A small air pump hangs under the deck of a tabletop appliance, and this part holds it up. The motor is 36 mm across and wears a rubber sleeve, 22 mm long and about 3.4 mm thick once stretched on. The deck's ribs cradle the top of the sleeve at a radius of 20.9 mm.

Take the motor's axis at the middle of the sleeve as datum, x along it, y across, z away from the deck. Two 6 mm screw bosses end at z = -14, at (2.5, 29) and (-2.5, -29). They are staggered to leave room for spanners on nearby nuts. The screws are 2.9 mm tapping screws with 5.5 mm heads, driven from below. The pump weighs 260 g and shakes as it runs; the rubber must stay squeezed by 10 to 25 percent. It is dry inside, but room air gets in. 10,000 a year.

The rubber needs an even squeeze from a thin, stiff band, so I stamp and bend this from 1.5 mm galvanised steel, which also stands room air.

Its half circle has an inside radius of 20.9 mm, the same as the cradle. That leaves 20.9 - 18 = 2.9 mm for rubber 3.4 mm thick, a squeeze of about 15 percent. The band is 16 mm wide, inside the sleeve's 22 mm, so its edges stay on the rubber.

Straight legs run to two flat ears that sit on the bosses at z = -14. The bends have a 1.5 mm inside radius and end 23.9 mm from the axis, so the screw heads, which start at 26.2 mm, bear on flat metal. The holes are 3.2 mm and follow the bosses' stagger. Half a turn brings the strap back on itself, so it fits either way round. The blank must go into the bending tool one side up, or the stagger comes out reversed.

The model, in FreeCAD:

```python
"""Strap."""

import FreeCAD as App
import Part
from FreeCAD import Vector

CLEAR = 3.2
CRADLE_R = 20.9
STRAP_T, STRAP_W, STRAP_BEND, STRAP_HOLE_Y, STRAP_END_Y, STRAP_LEG = 1.5, 16, 1.5, 29, 35, 14
STRAP_HOLE_X = 2.5
STRAP_HOLES = [(side * STRAP_HOLE_X, side * STRAP_HOLE_Y) for side in (1, -1)]

r, ear = CRADLE_R + STRAP_T, STRAP_T - STRAP_LEG  # outer radius, top of the ears


def bend_edges(body, y):
    """The lengthwise edges at the foot of both legs, at distance y from the middle."""
    centres = [(e, e.CenterOfMass) for e in body.Edges]
    return [
        e
        for e, c in centres
        if abs(c.x) < 0.01 and abs(abs(c.y) - y) < 0.01 and c.z < ear / 2
    ]


def at(y, z):
    """A point of the outline, on the end face of the strap."""
    return Vector(-STRAP_W / 2, y, z)


def lines(*points):
    """The straight edges through the points, in order."""
    return [Part.LineSegment(at(*a), at(*b)).toShape() for a, b in zip(points, points[1:])]


outline = Part.Wire(
    lines((STRAP_END_Y, -STRAP_LEG), (CRADLE_R, -STRAP_LEG), (CRADLE_R, 0))
    + [Part.Arc(at(CRADLE_R, 0), at(0, CRADLE_R), at(-CRADLE_R, 0)).toShape()]
    + lines(
        (-CRADLE_R, 0),
        (-CRADLE_R, -STRAP_LEG),
        (-STRAP_END_Y, -STRAP_LEG),
        (-STRAP_END_Y, ear),
        (-r, ear),
        (-r, 0),
    )
    + [Part.Arc(at(-r, 0), at(0, r), at(r, 0)).toShape()]
    + lines((r, 0), (r, ear), (STRAP_END_Y, ear), (STRAP_END_Y, -STRAP_LEG))
)
strap = Part.Face(outline).extrude(Vector(STRAP_W, 0, 0))
strap = strap.makeFillet(STRAP_BEND + STRAP_T, bend_edges(strap, CRADLE_R))
strap = strap.makeFillet(STRAP_BEND, bend_edges(strap, r))

holes = [
    Part.makeCylinder(CLEAR / 2, STRAP_LEG + 1, Vector(x, y, -STRAP_LEG - 1))
    for x, y in STRAP_HOLES
]
result = strap.cut(holes)
Part.show(result)
```
